Six fingers grip a 30 degree shoulder inside an HSK-F63 holder. Your part spreads them and must turn the drawbar's 2.95 kN into at least 9 kN of pull on the tool.

Heights count up from the nose face, with no tool in. A clamped tool holds your part 3 mm lower, and release moves it 10.5 mm down. The drawbar's M10 x 1 thread starts at 38 and ends at 58. A hollow M10 x 1 x 5 screw with a 5 mm hexagon jams the joint under its end.

The fingers' wedge faces, 15 degrees to the axis when clamped, lie between 7 and 11.5, 20.2 to 17.6 across. Released, their inner edges swing in 3 mm. Their heels, bore 17.4, hook into the shaft from 48 to 54.6 and need backing while clamped.

The part goes in from the nose after the fingers and is set there, so that it knocks the holder out 0.5 mm. The fingers are greased weekly. Yearly need: 300.

The pull comes from two slopes. With friction 0.1 it is 2.95 / tan 20.7° / tan 35.7° = 10.9 kN, but 8.5 at 0.15, so it is to be tested. The 15 degree wedge runs from 20 down to 16.5 across. Above it a 30 degree ramp spreads the fingers quickly before the wedge takes the load.

Next comes a neck of 11.5, into which the fingers' edges fold. At the top a collar of 16.8 backs the heels. With a tool in, it stands from 49 to 55, and it passes their 17.4 bore when the cone is fitted.

I turn it from 16MnCr5 and case-harden only the head: wedge and ramp are hard and ground, and the thread stays tough. The smallest section is at the neck's upper end, 11.5 outside and 9 inside: 2,950 N / 40 mm² = 73 MPa.

A slot 4 wide and 2 deep in the lower face turns the cone for setting. The 6 mm bore lets a 5 mm hexagon key through to the lock screw.

CAD program (FreeCAD, mm):

```python
"""Clamp cone."""

import FreeCAD as App
import Part
from FreeCAD import Vector

EDGE = 0.5  # break on turned edges

CONE_D = 20
CONE_SLOT = (4, 2)
CONE_TOP = 58
WEDGE = [(CONE_D, 7), (16.5, 13.5), (11.5, 17.8)]  # 15 degrees a side to clamp, 30 to spread the fingers
BACKING_D = 16.8

# Outlines as (diameter, z) from below, with the end corners chamfered
outside = [
    (CONE_D - 2 * EDGE, 0),
    (CONE_D, EDGE),
    *WEDGE,
    (WEDGE[2][0], 27),
    (14.5, 30),
    (14.5, 49.5),
    (BACKING_D, 52),
    (BACKING_D, CONE_TOP - EDGE),
    (BACKING_D - 2 * EDGE, CONE_TOP),
]
inside = [
    (8 + 2 * EDGE, 0),
    (8, EDGE),
    (8, 8),
    (6, 8),
    (6, 27),
    (9, 27),
    (9, 30),
    (10, 30),
    (10, CONE_TOP - EDGE),
    (10 + 2 * EDGE, CONE_TOP),
]

points = [Vector(d / 2, 0, z) for d, z in outside + inside[::-1]]
profile = Part.Face(Part.makePolygon(points + [points[0]]))
cone = profile.revolve(Vector(0, 0, 0), Vector(0, 0, 1), 360)

slot = Part.makeBox(
    2 * CONE_D, CONE_SLOT[0], 2 * CONE_SLOT[1],
    Vector(-CONE_D, -CONE_SLOT[0] / 2, -CONE_SLOT[1]),
)
cone = cone.cut(slot)

result = cone
Part.show(result)
```
